Side wall of the oil bath on top of a stone saw's beam.

- Datum: the ground seat of the slideways; sideways sizes are from the beam's middle.
- It joins the long edge of the beam's bed, which stands at 200 and reaches from 0.5 above to 19.5 below the datum. The bed overhangs the beam's tube by 40, so its edge can be reached from below.
- It runs between two end flanges, 4790 apart.
- Oil stands 31 above the datum.
- A pleated cover, 416 wide, rests on the two walls and slides along them.
- Inside, bronze shoes pass at 197.5. Outside, the carriage's plate passes at 214.5.
- No load but oil and cover. Slurry outside.
- 120 a year.

The wall has to fit a slot 17 mm wide between two moving parts. Set against the bed's edge, it starts at 200, which is 2.5 clear of the shoes. A thickness of 8 puts its outside at 208, so the carriage plate passes with 6.5 to spare and the pair comes to the 416 width of the cover.

Plain S235 flat bar, 60 × 8, does this with two saw cuts and needs no machining. The top edge stands 35 above the datum, 4 over the oil, and the cover slides on it. The lower edge ends 5.5 below the bed's underside. That leaves a corner for a continuous weld from below, which seals the bath and keeps the weld away from the shoes.

The band fills the full 4790 between the flanges, so the ends can be welded tight too.

The part in build123d (millimetres):

```python
"""Upper band: a side wall of the oil bath.

z = 0 is its lower edge, 25 below the ground seat of the slideways.
y = 0 is the middle of its thickness, 204 from the beam's middle.
"""

from build123d import *

RAIL_X = 2600
TROUGH_H = 60
END_INNER = -180
FLANGE_T = 25
BEAM_L = 2 * (RAIL_X + END_INNER - FLANGE_T)
TOP_BAND_T = 8


def block(x, y, z, mode=Mode.ADD):
    """A box between two x, two y and two z; a single number is a size about 0."""
    spans = [sorted(s) if isinstance(s, tuple) else (-s / 2, s / 2) for s in (x, y, z)]
    with Locations(tuple((a + b) / 2 for a, b in spans)):
        Box(*(b - a for a, b in spans), mode=mode)


t = TOP_BAND_T
height = TROUGH_H

with BuildPart() as band:
    block(BEAM_L, t, (0, height))

result = band.part
```
